A technician pulls this piece to release and withdraw a cable plug from a crowded switch. Datum: the piece's front plane on the cable axis; y toward the technician, z up. Sizes in mm.
- It joins two steel tails of the release slider: 0.5 thick, at x ±8.2, reaching y 4, z −2.9 to 4.9. Each has 1.4 holes at y 2.3, z −0.7 and 2.9.
- It must clear the cable boot, 10.2 square, to y 16.5, and the cables behind it, 8.4 square.
- It moves back 1.8, then draws the plug out with 30 N.
- The cabinet door is at y 59.
- It must give when pushed aside, without cocking the slider.
- Indoor air, 0 to 70 °C; V-0 plastic if plastic.
- 100,000 a year.

A flexible loop suits a pull that may come askew, so the tab is V-0 TPU of 55 Shore D, moulded straight over the steel tails. The melt fills the four holes. The grip's end pulls at z 7.9, above all four, so the upper two take the most: 15 x 8.6 / 3.6 = 36 N each if the rails were stiff and the holes alone held the plates. In double shear that is 36 / (2 x 1.54) = 12 MPa. Soft rails straighten until they pull near z 5.2, which brings it down to about 15 x 5.9 / 3.6 = 25 N, or 8 MPa. This TPU tears at some 40 MPa in tension and roughly half of that in shear, so they hold, with less in hand at 70 °C.

Two rails, 2 x 3.2 mm, run past the boot with 14.4 mm between them. In plain tension they carry 30 N at about 2.4 MPa. But they dip to z 3.2, and the grip's end pulls at z 7.9: were they stiff, bending would add 15 x 4.7 / 3.4 = 21 MPa. Soft rails straighten under the pull and shed much of that, and even the full 23 MPa is below what tears them at room temperature. At the front they deepen into plates that cover the tails, with about 0.7 mm of TPU on each face.

The rails join behind the boot in a sunk grip, 1.3 mm thick, with four cross ribs. The grip starts at y 34 and passes about 0.8 mm above the cables. The loop ends at y 46, or 47.8 when pulled, well short of the door.

The part in FreeCAD (millimetres):

```python
"""QSFP pull tab."""

import math

import FreeCAD as App
import Part
from FreeCAD import Vector

SIDES = (1, -1)
CORNER = 0.5
KEY_HOLE_D = 1.4
Q_TOP = 11.9
Q_AXIS = 5.1
Q_T, Q_ARM_X, Q_TAIL_X = 0.5, 8.75, 8.2
Q_TAIL_END = 77
Q_TAIL = [(Q_TAIL_X, Q_TAIL_END), (Q_TAIL_X, 73.2), (Q_ARM_X, 72)]  # middle line in plan: tail, bend to the arm
Q_TAIL_Z = (2.2, 10)
Q_KEY_HOLES = [(75.3, 4.4), (75.3, 8.0)]
Q_TAB_AT, Q_TAB_W, Q_TAB_L, Q_RAIL_W, Q_RAIL_H, Q_TAB_R = (0, 73, Q_AXIS), 18.4, 45, 2, 3.2, 13
Q_TAB_LINE = [(0, 5.2), (15.5, 5.2), (25.5, 3.2), (39.5, 7.9), (Q_TAB_L, 7.9)]  # the rails' middle
Q_TAB_PLATE = [(0, 6), (0, -4.1), (5.2, -4.1, 1.8), (7.6, 3.0, 2.5), (13, 4.2), (13, 6)]
Q_GRIP_Y, Q_GRIP_T, Q_RIBS, Q_RIB_R, Q_RIB_PITCH = 34, 1.3, 4, 0.6, 1.7


def bent(line, radii):
    """A wire along the points of a line, with a radius at each inner point."""
    points = [Vector(*p) for p in line]
    edges, start = [], points[0]
    for a, b, c, r in zip(points, points[1:], points[2:], radii):
        u, v = (a - b).normalize(), (c - b).normalize()
        half = u.getAngle(v) / 2
        p, q = b + u * (r / math.tan(half)), b + v * (r / math.tan(half))
        middle = b + (u + v).normalize() * (r / math.sin(half) - r)
        edges += [Part.LineSegment(start, p).toShape(), Part.Arc(p, middle, q).toShape()]
        start = q
    edges.append(Part.LineSegment(start, points[-1]).toShape())
    return Part.Wire(edges)


def rectangle(centre, width, height):
    """An upright rectangular wire, with its width along x and its height along z."""
    corners = [(-1, -1), (1, -1), (1, 1), (-1, 1), (-1, -1)]
    return Part.makePolygon([Vector(*centre) + Vector(i * width / 2, 0, k * height / 2) for i, k in corners])


def make_slider_tails():
    """The ends of the slider's arms, which sit in the tab's plates.

    Drawn with y from the plug's tip and z from the lower face of its part in the cage; the tab's origin lies at Q_TAB_AT there.
    """
    z0, z1 = Q_TAIL_Z
    middle = (z0 + z1) / 2
    holes = [Part.makeCylinder(KEY_HOLE_D / 2, Q_TAB_W, Vector(0, y, z), Vector(1, 0, 0)) for y, z in Q_KEY_HOLES]
    path = bent([(x, y, middle) for x, y in Q_TAIL], [Q_T + Q_T / 2])
    profile = rectangle((Q_TAIL_X, Q_TAIL_END, middle), Q_T, z1 - z0)
    tail = path.makePipeShell([profile], True, False).cut(holes)
    return tail.fuse(tail.mirror(Vector(0, 0, 0), Vector(1, 0, 0)))


x, (_, top), (_, bottom) = (Q_TAB_W - Q_RAIL_W) / 2, *Q_TAB_PLATE[:2]

outline_points = [Vector(0, p[0], p[1]) for p in Q_TAB_PLATE]
outline = Part.Face(Part.makePolygon(outline_points + outline_points[:1])).extrude(Vector(Q_TAB_W / 2, 0, 0))
for y, z, r in (p for p in Q_TAB_PLATE if len(p) == 3):
    middle = Vector(Q_TAB_W / 4, y, z)
    edge = min(outline.Edges, key=lambda e: e.CenterOfMass.distanceToPoint(middle))
    outline = outline.makeFillet(r, [edge])

half_top = (Q_RAIL_W - 0.1) / 2
half_bottom = half_top - (top - bottom) * math.tan(math.radians(0.6))  # draft
section = Part.makePolygon(
    [
        Vector(x - half_top, 0, top),
        Vector(x + half_top, 0, top),
        Vector(x + half_bottom, 0, bottom),
        Vector(x - half_bottom, 0, bottom),
        Vector(x - half_top, 0, top),
    ]
)
plate = Part.Face(section).extrude(Vector(0, Q_TAB_L / 2, 0)).common(outline)
plates = [plate, plate.mirror(Vector(0, 0, 0), Vector(1, 0, 0))]

loop = bent(
    [(s * x, y, z) for s in SIDES for y, z in Q_TAB_LINE[::s]],
    [Q_TAB_R] * 3 + [1.6] * 2 + [Q_TAB_R] * 3,
)
rail_profile = rectangle(
    (x, 0, Q_TAB_LINE[0][1]), Q_RAIL_W - 2 * CORNER, Q_RAIL_H - 2 * CORNER
).makeOffset2D(CORNER)
rails = loop.makePipeShell([rail_profile], True, False)

# Sunk grip with cross ribs
web_line = [(0, y, z - 0.4) for y, z in Q_TAB_LINE]
web = (
    bent(web_line, [Q_TAB_R + Q_GRIP_T / 2] * 3)
    .makePipeShell([rectangle(web_line[0], 2 * (x - 0.5), Q_GRIP_T)], True, False)
    .common(Part.makeBox(2 * x, Q_TAB_L - 0.5 - Q_GRIP_Y, Q_TOP, Vector(-x, Q_GRIP_Y, 0)))
)
(y0, z0), (y1, z1) = Q_TAB_LINE[2:4]
ribs_y = [Q_GRIP_Y + (n + 0.5) * Q_RIB_PITCH for n in range(Q_RIBS)]
ribs = [
    Part.makeCylinder(
        Q_RIB_R,
        2 * x,
        Vector(-x, y, min(z0 + (y - y0) * (z1 - z0) / (y1 - y0), z1 - 0.2) + 0.1),
        Vector(1, 0, 0),
    )
    for y in ribs_y
]

result = (
    rails.multiFuse(plates + [web] + ribs)
    .cut(make_slider_tails().translated(Vector(*Q_TAB_AT) * -1))
    .removeSplitter()
)
Part.show(result)
```
